- A fixed finger hold under the robot's right flank, opposite the on-off slider on the left. Seen from outside the two must match: a block 14 mm long, 7.7 mm wide and 4.2 mm high, with a finger scoop 1.6 mm deep in its outer side.
- It hangs under a pod whose floor is 1.2 mm thick, with an open slot of 4 x 9 mm. The slot must end up closed.
- From the slot's centre, the block runs 2.4 mm inward and 5.3 mm outward. The battery cover needs everything beyond 2.5 mm inward when it slides.
- Nothing else is in the pod above the slot.
- Load: up to half the robot's weight, 1 N, when it is lifted by the flanks.
- 50,000 a year, to go in by hand without tools.

The slot that has to be closed can also hold the part. A plug of 4.08 x 9.08 mm on top of the block presses into the 4 x 9 mm slot, 0.08 mm tight. It is 1.8 mm high, so it fills the 1.2 mm floor and stands 0.6 mm above it. A 0.3 mm chamfer leads it in.

The block is an ABS moulding, parted at the face that lies hidden against the pod. A solid block 4.2 mm high would sink on the visible side. I core it from the hidden face: one pocket through the plug and one toward each end, all leaving a 1.4 mm floor. These three alone would leave 2.9 mm solid between the plug's pocket and the scoop, and about 3.5 mm beside the scoop, against walls of 1.2 to 1.4 mm, and the outer side would still sink. So a groove as deep as the end pockets joins them between plug and scoop. It starts 2.1 mm outward of the slot's centre and leaves 1 mm behind the scoop and 1.2 mm at the outer side, which makes it 0.6 mm wide at its narrowest. Between it and the plug's pocket stands a wall of 1.3 mm. The scoop is part of the plan outline, so it draws straight out of the mould. Whether the press fit holds 1 N after repeated lifting is to be tested.

The model, in OpenSCAD:

```openscad
/* Grip. The slider's fixed twin under the right pod, which has no switch; it plugs the lever's slot there.
x counts outward from the robot's middle, and z up from its wheel's axle: the slot's centre is at x = 36.1, the pod's underside at z = 10.6. */

$fn = 96;

SIDES = [-1, 1];
WALL = 1.4;
DRAFT = 1.0;
GRIP = 0.08;  // the plug is so much larger than its slot, across and along; the tool is fitted at its trial, and then repeats within 0.03
GAP = 0.1;  // between pieces that only pass or cover each other
LEAD = 0.3;  // lead-in chamfers
RIB_T = 1.2;
BAY_Z = 10.5;
LEVER_L = 4.0;
LEVER_W = 3.0;
SWITCH_TRAVEL = 4.0;
LEVER_ROOM = 1.0;
LEVER_SLOT = [LEVER_W + LEVER_ROOM, LEVER_L + SWITCH_TRAVEL + LEVER_ROOM];
SWITCH_X = 36.1;
SWITCH_Z = 11.8;
POD_Z = BAY_Z + GAP;
SLIDER_L = 14.0;
SLIDER_IN = 33.7;
SLIDER_OUT = 41.4;
SLIDER_H = 4.2;
SLIDER_R = 1.6;
SCOOP_D = 9.0;  // for the finger
SCOOP_DEPTH = 1.6;
SCOOP_WALL = 1.0;  // between the scoop and the groove behind it

w = LEVER_SLOT[0];
length = LEVER_SLOT[1];
top = SWITCH_Z + 2 * LEAD;
floor = POD_Z - SLIDER_H + WALL;
scoop_x = SLIDER_OUT + SCOOP_D / 2 - SCOOP_DEPTH;
eps = 0.01;

module rect(x0, x1, y0, y1) {
    translate([min(x0, x1), min(y0, y1)])
        square([abs(x1 - x0), abs(y1 - y0)]);
}

// A box from z0 to z1, centred on the slot.
module pad(w, h, z0, z1) {
    translate([SWITCH_X - w / 2, -h / 2, z0])
        cube([w, h, z1 - z0]);
}

// The scooped block under a pod; it narrows downward.
module finger_block(top) {
    slope = tan(DRAFT);
    translate([0, 0, top - SLIDER_H])
        difference() {
            hull()
                for (x = [SLIDER_IN + SLIDER_R, SLIDER_OUT - SLIDER_R], j = SIDES)
                    translate([x, j * (SLIDER_L / 2 - SLIDER_R), 0])
                        cylinder(h = SLIDER_H, r1 = SLIDER_R - SLIDER_H * slope, r2 = SLIDER_R);
            translate([scoop_x, 0, -eps])
                cylinder(h = SLIDER_H + 2 * eps,
                         r1 = SCOOP_D / 2 + (SLIDER_H + eps) * slope,
                         r2 = SCOOP_D / 2 - eps * slope);
        }
}

module plug() {
    hull() {
        pad(w + GRIP, length + GRIP, POD_Z - eps, top - LEAD);
        pad(w + GRIP - 2 * LEAD, length + GRIP - 2 * LEAD, POD_Z - eps, top);
    }
}

// The plug's hollow, with its mouth at the top; it narrows toward the floor.
module core() {
    depth = top - floor;
    shrink = 2 * depth * tan(DRAFT);
    size = [w - 2 * RIB_T - shrink, length - 2 * RIB_T - shrink];
    growth = 2 * (depth + eps) * tan(DRAFT);
    translate([SWITCH_X, 0, floor])
        linear_extrude(height = depth + eps, scale = [1 + growth / size[0], 1 + growth / size[1]])
            square(size, center = true);
}

module groove() {
    difference() {
        rect(SWITCH_X + w / 2 + GAP, SLIDER_OUT - RIB_T, RIB_T - SLIDER_L / 2, SLIDER_L / 2 - RIB_T);
        translate([scoop_x, 0])
            circle(d = SCOOP_D + 2 * SCOOP_WALL);
    }
}

difference() {
    union() {
        finger_block(POD_Z);
        plug();
    }
    core();
    translate([0, 0, floor])
        linear_extrude(height = POD_Z - floor + eps) {
            for (j = SIDES)
                rect(SLIDER_IN + RIB_T, SLIDER_OUT - RIB_T, j * (length / 2 + GAP), j * (SLIDER_L / 2 - RIB_T));
            groove();  // joins the end pockets, so that the outer side doesn't sink
        }
}
```
